Behind a frame of four C13 outlets, 94.8 x 31.2 mm and 23.8 in pitch, a closing piece carries twelve contacts and holds the group in a 1 mm sheet wall; the yearly need is 8,000. From the frame's rear face and centre, the wall's inner face lies 19 mm forward, with a cut-out 95.3 wide, and 2.9 mm screws enter the frame at x -25 and 22.6, y ±12.4. Contacts stand 2 mm forward of that face, in pockets of 9.1 x 6 centred 0.05 left of (-2, 7), (2, 0) and (-2, -7) from each outlet's centre; their 6.3 x 0.8 tails run back 1.15 right of and 2.4 below those points, with barbs 6.8 wide from 2 to 3.5 mm behind the contact's base. Neutral and earth bars cross the tails from 6.55 mm behind the face. The poles are at 230 V, and plugs are pulled and pushed with 100 N.

Contacts at mains voltage are pressed into this piece, and it passes a hand's pull to the wall. It is moulded in flame-retardant PA6-GF30, with everything drawn straight.

A 2.5 mm plate lies on the frame's rear, held by four screws. A leg at each end, 2.2 x 24, reaches 19 mm forward past the frame and bears on the wall just outside the cut-out. The frame's pull therefore ends in the sheet.

Each contact stands on a seat of 8.5 x 5.4, 2 mm high, which enters its pocket and lengthens the surface path to the next pole. Its tail passes a slot of 6.5 x 1, so the 6.8 mm barbs bite 0.15 a side in the plate.

Behind the plate, two ribs 1.6 thick and 4 high run the full length between the rows of tails. They part the poles and stiffen the plate against a push, and they end just short of the bars.

The part in FreeCAD (millimetres):

```python
"""Outlet back. Carries the contacts by their barbs; its legs clamp the wall against the frame's flange, which lies on the wall's outside, and its ribs stiffen it and part the poles."""

import math

import FreeCAD as App
import Part
from FreeCAD import Vector

T = 1
M3_CLEAR = 3.2
OUTLET_PITCH = 23.8
FLANGE_T = 2
BOSS_DEPTH = 18
POLES = (-2, 7), (2, 0), (-2, -7)  # neutral, earth, live
DRAFT = 0.6
FOOT_T = 2
FLOOR_T = 2
BODY, BODY_DEPTH = (94.8, 31.2), BOSS_DEPTH - FLANGE_T + FLOOR_T + FOOT_T
BLOCK_CUTOUT = (BODY[0] + 0.5, BODY[1] + 0.5)
POCKET_X = 0.65
LEDGE = 1.4
SEAT, SEAT_H = (8.5, 5.4), 2  # enters a pocket, which lengthens the creepage between poles
PILOT_AT = (10.7, 12.4)
BACK_T, LEG_T, LEG_W, TAIL_SLOT = 2.5, 2.2, 24, (6.5, 1)
BARRIER_YS, BARRIER_T, BARRIER_H = (1.3, -5.8), 1.6, 4
GANG = [(k - 1.5) * OUTLET_PITCH for k in range(4)]
SEATS = [(g + x + POCKET_X - LEDGE / 2, y) for g in GANG for x, y in POLES]
BACK_SCREWS = [(x + PILOT_AT[0], side * PILOT_AT[1]) for x in GANG[::2] for side in (-1, 1)]
CONTACT_T = 0.8
CONTACT_H = 5.6
LEAF_W = 4
TAIL_W = 6.3
SHOULDER = TAIL_W - LEAF_W  # the tail is wider than the contact's leaves, all on the right
TAIL_X, TAIL_Y = SHOULDER / 2, (CONTACT_T - CONTACT_H) / 2
TAILS = [(g + x + TAIL_X, y + TAIL_Y) for g in GANG for x, y in POLES]


def drafted_block(length, width, height, base):
    """Block centred on base that narrows by DRAFT towards its end; a negative height points down."""
    x, y, h = length / 2, width / 2, abs(height)
    inset = h * math.tan(math.radians(DRAFT))
    wedge = Part.makeWedge(-x, 0, -y, -y + inset, -x + inset, x, h, y, y - inset, x - inset)
    # a wedge narrows along its y axis
    wedge.rotate(Vector(0, 0, 0), Vector(1, 0, 0), math.copysign(90, height))
    wedge.translate(base)
    return wedge


leg_x = BLOCK_CUTOUT[0] / 2 + 0.2 + LEG_T / 2
back_l = 2 * leg_x + LEG_T

plate = Part.makeBox(back_l, BODY[1], BACK_T, Vector(-back_l / 2, -BODY[1] / 2, -BACK_T))
plate = plate.makeFillet(2, [e for e in plate.Edges if e.BoundBox.ZLength > BACK_T / 2])
screw_holes = [
    Part.makeCylinder(M3_CLEAR / 2, BACK_T, Vector(x, y, -BACK_T)) for x, y in BACK_SCREWS
]
legs = [drafted_block(LEG_T, LEG_W, BODY_DEPTH - T, Vector(x, 0, 0)) for x in (-leg_x, leg_x)]
seats = [drafted_block(*SEAT, SEAT_H, Vector(x, y, 0)) for x, y in SEATS]
barriers = [
    drafted_block(back_l, BARRIER_T, -BARRIER_H, Vector(0, y, -BACK_T)) for y in BARRIER_YS
]
tail_slots = [
    Part.makeBox(*TAIL_SLOT, 2 * BACK_T, Vector(x - TAIL_SLOT[0] / 2, y - TAIL_SLOT[1] / 2, -BACK_T))
    for x, y in TAILS
]

result = plate.multiFuse(legs + seats + barriers).cut(screw_holes + tail_slots).removeSplitter()
Part.show(result)
```
